Please design the outer counterweights for a walk-behind glass lifter. Seven hang side by side on each flank, filling 140 mm of two 25 mm pegs, which leave 9 mm more for rolling tolerance and zinc. Each set of seven should weigh at least 115 kg, and one person must be able to hang a plate (25 kg limit).

Datum is the front peg's centre, x to the rear, z up. The second peg is at x = 237, z = 0. The hood ends at x = -255. Ahead of x = -144 the chassis comes up to z = -268. The tiller swings over at z = 66. Do not go beyond x = 360.

The steered tyres sweep below. To clear them, stay above z = -259 at x = -50, z = -175 at x = 0, and z = -130 from x = 50 back.

The plates stay outdoors all year and get knocked. We need 560 a year.

Seven plates in 140 mm means 20 mm each. Mild steel S235 is enough, since a plate carries only itself, and a laser cuts the whole shape with no tooling.

The outline nearly fills the room it is given: 597 mm long, 301 mm deep at the front, and cut up in an arch to 160 mm over the tyre, which it clears by 12 mm at the top. That leaves about 18 kg a plate and 128 kg a set.

The peg holes are 25.8 mm, so a galvanised plate still slides on. They are centred 0.4 mm low because the plate hangs from the tops of its holes. The centre of mass lies almost under the front peg, and the rear peg mainly keeps the plate from swinging.

A 124 x 28 mm hand slot sits between the pegs. It is behind the centre of mass, so the front end dips and wants a second hand.

Hot-dip zinc, at least 70 µm, stands knocks and rain better than paint on parts that rub together. But zinc flakes off the oxide skin that the laser leaves, so the cut faces are ground clean before galvanising. Left sharp, the slot's edges would bear 18 kg on the fingers, so they are rounded to 2 mm on both sides. All other edges are broken by 1 mm, since the second hand holds the plate by its outline.

The model, in CadQuery:

```python
"""Ballast plate. The brief's datum, the front peg's centre, lies at x = 1340, y = 530 here, and y is the brief's z."""

import cadquery as cq

DECK_TOP = 572
PEG_D = 25
PEG_Z = 530
PEG_X = (1340, 1577)
PEG_PLAY = 0.8
BALLAST_T = 20
BALLAST_FROM, BALLAST_ARCH = 1093, [(1236, 271, 3), (1262, 355, 120), (1345, 412, 120), (1690, 412, 3)]
HAND_SLOT = (1456, 124, 28)
SLOT_ROUND, EDGE_BREAK = 2, 1  # before galvanising, when the cut faces are ground clean too

arch = BALLAST_ARCH

x, long, wide = HAND_SLOT
outline = [(BALLAST_FROM, arch[0][1], 3), *arch, (arch[-1][0], DECK_TOP, 3), (BALLAST_FROM, DECK_TOP, 3)]

part = cq.Workplane("XY").polyline([corner[:2] for corner in outline]).close().extrude(BALLAST_T / 2, both=True)
for corner_x, corner_y, r in outline:
    part = part.edges("|Z").edges(cq.selectors.NearestToPointSelector((corner_x, corner_y, 0))).fillet(r)

pegs = (
    cq.Workplane("XY")
    .pushPoints([(peg, PEG_Z - PEG_PLAY / 2) for peg in PEG_X])
    .circle((PEG_D + PEG_PLAY) / 2)
    .extrude(BALLAST_T, both=True)
)
part = part.cut(pegs).faces("|Z").edges().chamfer(EDGE_BREAK)

slot = cq.Workplane("XY").center(x, PEG_Z).slot2D(long, wide).extrude(BALLAST_T, both=True)
slot_edges = cq.selectors.BoxSelector(
    (x - long / 2 - 1, PEG_Z - wide / 2 - 1, -BALLAST_T),
    (x + long / 2 + 1, PEG_Z + wide / 2 + 1, BALLAST_T),
)
part = part.cut(slot).faces("|Z").edges(slot_edges).fillet(SLOT_ROUND)

result = part
```
